Sixteen coil ends of a two-phase motor arrive on 1 mm pins and have to be joined into two series circuits of 2.8 A that end at one four-way socket. With the motor's axis as datum, the pins stand at 5.6 mm either side of each of eight pole centre lines, 45° apart, and 18.7 mm out. The joining part rests on an octagonal nylon rim with its inner flats at 24.2 mm, round a cast hub of 35.7 mm diameter and inside walls with flats at 25.3 mm; the socket, 11.95 mm wide and 7.6 mm long, starts 20.1 mm out on one pole's centre line and faces outward through a 13.7 mm wide window, which a cover closes at 28.5 mm. Up to 2.5 mm is free above it, and 50,000 a year are needed.

A printed circuit does the joining without loose wires, and FR4 stands the soldering of sixteen pins. It is 1.2 mm thick and routed to shape.

- The outline is an octagon with flats at 24.9 mm: it overlaps the rim by about 0.7 mm and clears the wall by 0.4 mm.
- The 36.2 mm bore clears the hub by about 0.25 mm all round and leaves 0.8 mm of board inside the pin holes.
- The sixteen holes are 1.3 mm, 0.15 mm clear round each pin, so that all of them enter together.
- A tab 13.2 mm wide carries the socket. It reaches 28.2 mm, which supports the socket to its mouth at 27.7 mm and stays 0.3 mm inside the cover's face. In the window it has at least 0.25 mm at each side.
- Outer corners are rounded to 0.6 mm.

CAD program (OpenSCAD, mm):

```openscad
// Junction board.

$fn = 96;

POLES = 8;
HALF_POLE = 180 / POLES;
START_PIN = [5.6, 18.7];
FINISH_PIN = [-START_PIN[0], START_PIN[1]];
BOARD = 1.2;
BOARD_APOTHEM = 24.9;
BOARD_BORE = 36.2;
BOARD_CORNER_R = 0.6;
TAB_WIDTH = 13.2;
TAB_TOP = 28.2;
PIN_HOLE = 1.3;

eps = 0.01;

POLE_ANGLES = [for (k = [0 : POLES - 1]) 360 * k / POLES];


module octagon(apothem) {
    rotate(HALF_POLE)
        circle(r = apothem / cos(HALF_POLE), $fn = POLES);
}


// Rounds the outer and the inner corners alike.
module rounded(r) {
    offset(r = r) offset(r = -2 * r) offset(delta = r)
        children();
}


module board_outline() {
    difference() {
        rounded(BOARD_CORNER_R) {
            octagon(BOARD_APOTHEM);
            translate([-TAB_WIDTH / 2, 0])
                square([TAB_WIDTH, TAB_TOP]);
        }
        circle(d = BOARD_BORE, $fn = 192);
    }
}


module board() {
    difference() {
        linear_extrude(BOARD)
            board_outline();
        for (pole = POLE_ANGLES, pin = [START_PIN, FINISH_PIN])
            rotate(pole)
                translate([pin[0], pin[1], -eps])
                    cylinder(d = PIN_HOLE, h = BOARD + 2 * eps);
    }
}

board();
```
